A welding robot's forearm has an opening on each side for a wrist motor and its belt. One cover design should fit both sides, which makes 600 a year.

x runs along the forearm from the elbow axis, y outward from the roll axis, z across. The seat is flat at y 50, from x 242 (arched end) to 442, and takes a 0.5 mm gasket. M4 threads lie at x 284, 334, 384 and 434 with z ±49.5, and at (258, ±26) and (434, 0). Under the cover are a motor plate 3 mm thick, reaching z ±45, and a pulley 26 mm across, at x 325 or 388, reaching y 75.4. The belt leaves forward past x 442, its two runs 22 mm apart.

Outside, the cover continues the forearm's rounded section, 166 wide and 120 deep. From x 285 toward the elbow this narrows, to 154 by 118 at x 245. Spatter and knocks are its only loads.

Spatter rules out plastic, and the rounded outside would need press tools in sheet. At 600 a year a sand casting in A356 is the sensible way. It matches the forearm's surface, is cast hollow side up, and only the gasket face and the screw holes are machined.

The wall over the hollow is 4 mm, which leaves about 3 mm over the pulley. The long edges are up to 12 mm thick, and the arched end is solid, about 23 mm, so the foundry must feed it with a riser on the gasket face. The hollow is 92 mm wide, just clear of the motor plate, and open at the front so the belt can run on.

Eight screws sit along the two long edges in deep counterbores, with 7.5 mm of metal under their heads. Two more hold the arched end. The last, at (434, 0), stands in a slim boss between the belt's runs, about 5 mm from each.

The outline stays 1 mm inside the seat's edge, so the casting drops in without fitting. The seams at both ends must then be closed with a bead of silicone: the front one opens straight into the belt's room, where the gasket can't keep spatter out.

The part in CadQuery (millimetres):

```python
"""Forearm cover."""

import math
import cadquery as cq

DRAFT = 1.5
STOCK = 3
CLEARANCE = 4.5  # M4
COUNTERBORE = 7.5
DEPTH_HALF = 60
SKIN = 4
FULLNESS = 4.5
WIDTH_HALF = 83  # the cover clears the pulley by about 3 mm
FOREARM_ROWS = [(169, 51, 51, 2), (184, 52, 51, 2.1), (215, 63, 55, 3), (245, 77, 59, 4), *((x, WIDTH_HALF, DEPTH_HALF, FULLNESS) for x in (285, 385, 485))]
SIDE_FACE = 50
GASKET_T = 0.5
COVER_ENDS = (242, 442)
SEAM_GAP = 1
COVER_ARCH = 22


def looking_out(y):
    """A workplane at that height, with its normal along +Y and its x along X."""
    return cq.Workplane(cq.Plane(origin=(0, y, 0), xDir=(1, 0, 0), normal=(0, 1, 0)))


def bosses(points, d, height):
    """Cast bosses that reach inward from the widest level, d across at their tip."""
    cone = cq.Solid.makeCone(d / 2 + height * math.tan(math.radians(DRAFT)), d / 2, height)
    return cq.Workplane("XZ", origin=(0, WIDTH_HALF, 0)).pushPoints(points).eachpoint(lambda loc: cone.moved(loc), True)


def section(x, half, height, n):
    """The outline across X at x. n: 2 is an ellipse, 6 nearly square. Both halves lean in from the middle by the draft."""
    edges = []
    for high in (height, -height):
        lean = min(math.tan(math.radians(DRAFT)) * height, 0.6 * half)
        turns = [k * math.pi / 400 for k in range(401)]
        rise = [abs(math.sin(t)) ** (2 / n) if 0 < k < 400 else 0 for k, t in enumerate(turns)]
        fine = [cq.Vector(x, (half - lean * r) * math.copysign(abs(math.cos(t)) ** (2 / n), math.cos(t)), high * r) for t, r in zip(turns, rise)]
        run = [0]
        for a, b in zip(fine, fine[1:]):
            run.append(run[-1] + (b - a).Length)
        points = [fine[0]]
        for k in range(1, 12):
            s = run[-1] * k / 12
            i = next(j for j, length in enumerate(run) if length > s) - 1
            points.append(fine[i] + (fine[i + 1] - fine[i]) * ((s - run[i]) / (run[i + 1] - run[i])))
        points.append(fine[-1])
        ways = [cq.Vector(0, -lean, way * high).normalized() * (run[-1] / 12) for way in (1, -1)]
        edges.append(cq.Edge.makeSpline(points, tangents=ways, parameters=list(range(13)), scale=False))
    return cq.Wire.assembleEdges(edges)


def even(rows):
    """Rows at even steps, on curves that pass through the given ones without overshoot."""
    gaps = [math.hypot(b[0] - a[0], max(abs(v - u) for u, v in zip(a[1:3], b[1:3]))) for a, b in zip(rows, rows[1:])]
    rates = [[(v - u) / h for u, v in zip(a, b)] for a, b, h in zip(rows, rows[1:], gaps)]
    slopes = [rates[0], *([2 * p * q / (p + q) if p * q > 0 else 0 for p, q in zip(a, b)] for a, b in zip(rates, rates[1:])), rates[-1]]
    out, count = [], min(max(round(sum(gaps) / 18), 12), 44)
    for i in range(count):
        s, k = i * sum(gaps) / (count - 1), 0
        while k < len(gaps) - 1 and s > gaps[k]:
            s, k = s - gaps[k], k + 1
        t, h = s / gaps[k], gaps[k]
        out.append([(1 + 2 * t) * (1 - t) ** 2 * a + t * (1 - t) ** 2 * h * p + t * t * (3 - 2 * t) * b + t * t * (t - 1) * h * q
                    for a, b, p, q in zip(rows[k], rows[k + 1], slopes[k], slopes[k + 1])])
    return out


COVER_SCREWS = [(x, z) for x in range(284, 435, 50) for z in (-49.5, 49.5)] + [(258, -26), (258, 26), (434, 0)]
COVER_SEAT = SIDE_FACE + 8


def cover_outline(inset=0):
    """The forearm's cover is arched toward the elbow."""
    back, front = COVER_ENDS[0] + 1.1 * inset, COVER_ENDS[1] - inset
    corners = [(back - 8, 0), (back + COVER_ARCH, -72), (front, -72), (front, 72), (back + COVER_ARCH, 72)]
    return (
        cq.Sketch()
        .polygon([*corners, corners[0]])
        .vertices(">Y or <Y").fillet(11)
        .reset()
        .vertices("<X").fillet(100 - inset)
        .reset()
    )


def forearm_skin(wall=0):
    rows = [(x, w - wall, h - wall, n) for x, w, h, n in FOREARM_ROWS]
    return cq.Workplane(obj=cq.Solid.makeLoft([section(*row) for row in even(rows)]))


COVER_FACE = SIDE_FACE + GASKET_T
COVER_RIM = COVER_FACE - 2

# the room inside, around the screw bosses
room = (
    looking_out(COVER_RIM)
    .center((266 + 460) / 2, 0)
    .placeSketch(cq.Sketch().rect(460 - 266, 92).vertices().fillet(8).reset())
    .extrude(40, taper=DRAFT)
)
room = (
    forearm_skin(SKIN)
    .intersect(room)
    .cut(bosses(COVER_SCREWS[-1:], 10, WIDTH_HALF - COVER_RIM))
    .cut(bosses(COVER_SCREWS[:8], 11, WIDTH_HALF - COVER_SEAT + 3))
)

# the outside, with its joint face machined
block = looking_out(COVER_RIM).placeSketch(cover_outline(SEAM_GAP)).extrude(40, taper=1.1)
joint = (
    cq.Workplane("XZ", origin=(0, COVER_FACE, 0))
    .center(sum(COVER_ENDS) / 2, 0)
    .rect(COVER_ENDS[1] - COVER_ENDS[0] + 16, 132)
    .extrude(STOCK + 2)
)
cover = forearm_skin().intersect(block).cut(joint).cut(room)

# counterbored clearance holes
cover = (
    cover.copyWorkplane(looking_out(COVER_SEAT + 22))
    .pushPoints(COVER_SCREWS[:8])
    .cboreHole(CLEARANCE, COUNTERBORE, 22, 22 + 9)
)
cover = (
    cover.copyWorkplane(looking_out(COVER_SEAT + 14 + 12))
    .pushPoints(COVER_SCREWS[8:])
    .cboreHole(CLEARANCE, COUNTERBORE, 12, 12 + 23)
)

result = cover
```
